Rain and spray must not enter between a drone's body and its screwed-on canopy. Please design the seal for that joint; 400 are needed a year.

The body's flat rim has outer corners at (±60, ±173), (±145, ±88) and (±122, 0) mm from the centre. All but the last pair are rounded to 3 mm. A raised lip starts 2.8 mm inside the outline, all the way round, and the seal lies outside it. Eight hard stops hold the canopy's edge 1 mm above the rim. That edge is about 2 mm wide.

The canopy comes off for service, and the seal should stay on the body when it does. The joint carries no other load.

With the gap held at 1 mm, the seal needs to be soft and thicker than the gap. I use 1.5 mm closed-cell foam, which is squeezed by a third. Open-cell foam would soak up water and let it through. A solid rubber strip of that thickness would push much harder on the canopy between its screws.

The ring follows the rim's outline and is 2.7 mm wide. That covers the canopy's edge and leaves 0.1 mm to the lip, which guides the ring as it is laid. An adhesive back keeps it on the body. Eight of the ring's outer corners are rounded to 3 mm, as the rim's are: sharp ones would stand up to 0.5 mm past it.

It is kiss-cut in one piece from self-adhesive sheet, so there is no joint to leak. So narrow a ring would stretch out of shape in the hand, so it stays on its liner until fitting.

The part in FreeCAD (millimetres):

```python
"""Canopy gasket."""

import FreeCAD as App
import Part
from FreeCAD import Vector

PLAN = ((60, 173), (145, 88), (122, 0))  # a quarter of the rim
CORNER_R = 3  # of the rim's outer corners, all but the pair at y = 0
LIP_IN = 2.8
GASKET_T = 1.5
GASKET_W = LIP_IN - 0.1


def plan(inset, z):
    half = [*((x, -y) for x, y in PLAN), *PLAN[1::-1]]
    corners = half + [(-x, -y) for x, y in half]
    points = [Vector(x, y, z) for x, y in corners]
    face = Part.Face(Part.makePolygon(points + points[:1]))
    if inset:
        face = face.makeOffset2D(-inset, join=2)
    return face


gasket = plan(0, 0).extrude(Vector(0, 0, GASKET_T))
rim_corners = [
    e for e in gasket.Edges
    if e.BoundBox.ZLength > GASKET_T / 2 and abs(e.CenterOfMass.y) > 1
]
gasket = gasket.makeFillet(CORNER_R, rim_corners)
gasket = gasket.cut(plan(GASKET_W, 0).extrude(Vector(0, 0, GASKET_T)))

result = gasket
Part.show(result)
```
